A planer's cutter drum, 54 mm across, turns at 15,000 rpm with two blades. Your plate clamps one blade to its flat seat.

Take the drum's axis as datum, x along the seat toward the edge, y square to it. The blade is 170 x 35 x 3 mm and weighs 128 g. Its upper face is at y 16 and its edge at x 24.8, with the bevel starting at x 21.2 on your side. The drum has a step at x -11.2, behind the blade. Six M6 threads lie at x 6, spaced 29 mm and centred on the length, and button heads 10.5 mm across and 3.3 high go on them. Nothing may stand outside the drum's circle.

Spin lifts the blade off its seat with 4.6 kN and drives it along with 2.0 kN. Both plates of a drum must weigh the same. That makes 24,000 a year.

Weight decides the material, because the plate loads its own bolts. In aluminium 6061-T6 it weighs about 116 g and pulls outward with some 6 kN (0.116 kg x 1,571² x 0.021 m). With the blade that makes about 1.8 kN a bolt. The same shape in steel would pull with 17 kN by itself.

The section is constant, so I extrude it, saw it to 168 mm and pair the plates by weight. Its back follows the drum's 27 mm radius and fills the seat out to the circle. It is 11 mm thick at most and 1.6 mm at the front. The front ends at x 20.5, just behind the bevel. The heel stands against the drum's step, which lines the plate up.

Each bolt has a 6.4 mm hole and an 11 mm counterbore that leaves 4.5 mm under the head. The heads then stay inside the circle.

The part in CadQuery (millimetres):

```python
"""Clamp plate.

x runs along the drum from the middle of the plate, y is the brief's x,
and z rises from the plate's underside, which lies at the brief's y 16.
"""

import math
import cadquery as cq

CUT_R, DRUM_R, SEAT_H = 28, 27, 13  # the edges stand 1 out of the drum
BLADE_L = 170
BLADE_W = 35
BLADE_T = 3
EDGE = math.sqrt(CUT_R**2 - SEAT_H**2)
HEEL = EDGE - BLADE_W - 1
BOLT_X = 6
BOLTS = [29 * (k - 2.5) for k in range(6)]
CLAMP_L, CLAMP_FRONT, CLAMP_T, CLAMP_HOLE, CLAMP_SINK = BLADE_L - 2, 20.5, 4.5, 6.4, 11


def drum_height(y):
    """Height of the drum's circle above the clamp's underside."""
    return math.sqrt(DRUM_R**2 - y**2) - SEAT_H - BLADE_T


def clamp_section():
    """Fills the seat out to the drum's circle; its heel stands against the drum."""
    return (
        cq.Workplane("YZ")
        .moveTo(HEEL, 0)
        .lineTo(CLAMP_FRONT, 0)
        .lineTo(CLAMP_FRONT, drum_height(CLAMP_FRONT))
        .threePointArc((0, drum_height(0)), (HEEL, drum_height(HEEL)))
        .close()
    )


bolt_points = [(x, BOLT_X) for x in BOLTS]

plate = clamp_section().extrude(CLAMP_L / 2, both=True)
for d, z in ((CLAMP_HOLE, 0), (CLAMP_SINK, CLAMP_T)):
    pegs = cq.Workplane("XY", origin=(0, 0, z)).pushPoints(bolt_points).circle(d / 2).extrude(DRUM_R - z)
    plate = plate.cut(pegs)

result = plate
```
